This part closes the top of a drone's outrunner motor and turns with it at up to 4,150 rpm, carrying 9 N·m from the magnets to the propeller and 230 N of lift. Heights are below its top face. The steel magnet ring, 102 mm inside and 106 outside, has its upper edge at 13 mm, and the magnets inside it start at 17 mm. A 19 mm shaft is pressed in from above, with a 22 mm head left standing on the top face. The propeller hub bolts on with four M4 screws at (±10, ±12), which reach down to 6.3 mm. Fixed windings, 90 mm across, rise to 14 mm and a 36 mm bearing post to 10.5 mm. The windings' heat has to leave with the air, and rain and spray get in. Quantity: 1,800 a year.

Magnets and shaft must run on one axis at speed, so the spigot for the ring and the shaft's bore are turned in one chucking, in 6061-T6.

The spigot is 3 mm long and 0.06 mm under the ring's bore, which leaves room for adhesive. The skirt above it is 108 mm across and rests on the ring's edge.

Propeller forces rock the shaft in its bore, so a 44 mm boss under the middle lengthens the seat to 9.5 mm. It stops 1 mm above the bearing post. The hub screws would hold without it, as they reach 6.3 mm down and the roof alone is 7 mm thick over the boss. From there the roof thins toward the rim, to just under 3 mm, where it carries little and its mass would count most in balance.

Twelve slots, 2.5 mm high, are milled through the skirt just above the magnet ring, so warm air is thrown out as the bell turns.

The model, in OpenSCAD:

```openscad
// Motor bell. Z points up, and the top face is at z = 85.

$fn = 192;
eps = 0.01;

YOKE_BORE = 102;
YOKE_TO = 72;

BELL_D = 108;
BELL_BORE = 97;
BELL_SPIGOT = 3;
BELL_FLOOR = 78;
BELL_RIM = 80;
BELL_TOP = 85;
BELL_FLAT = 44;

VENTS = 12;
VENT_Z = 73.5;
VENT_H = 2.5;
VENT_CUTTER = 20;
VENT_REACH = 47.5;

SEAT_D = 19;
BELL_BOSS_D = 44;  // a boss under the bell lengthens the shaft's seat against the propeller's rocking
BELL_BOSS_Z = 75.5;
HUB_SCREWS = [for (x = [-10, 10], y = [-12, 12]) [x, y]];

BELL_FOOT = YOKE_TO - BELL_SPIGOT;
SPIGOT_R = YOKE_BORE / 2 - 0.03;
BELL_SKIRT = [
    [SPIGOT_R - 0.4, BELL_FOOT],
    [SPIGOT_R, BELL_FOOT + 0.4],
    [SPIGOT_R, YOKE_TO],
    [BELL_D / 2, YOKE_TO],
];
BELL_CROWN = [
    [BELL_D / 2, BELL_RIM - 1],
    [BELL_D / 2 - 1, BELL_RIM],
    [BELL_FLAT / 2, BELL_TOP],
];
BELL_INSIDE = [
    [SEAT_D / 2, BELL_TOP],
    [SEAT_D / 2, BELL_BOSS_Z],
    [BELL_BOSS_D / 2, BELL_BOSS_Z],
    [BELL_BOSS_D / 2, BELL_FLOOR],
    [BELL_BORE / 2, BELL_FLOOR],
    [BELL_BORE / 2, BELL_FOOT],
];

module vents() {
    for (i = [0 : VENTS - 1])
        rotate([0, 0, i * 360 / VENTS])
            translate([VENT_REACH + VENT_CUTTER / 2, 0, VENT_Z])
                cylinder(d = VENT_CUTTER, h = VENT_H);
}

module hub_screws() {
    for (p = HUB_SCREWS)
        translate([p[0], p[1], BELL_FOOT])
            cylinder(d = 4, h = BELL_TOP - BELL_FOOT + eps);  // M4
}

module bell() {
    difference() {
        rotate_extrude()
            polygon(concat(BELL_SKIRT, BELL_CROWN, BELL_INSIDE));
        vents();
        hub_screws();
    }
}

bell();
```
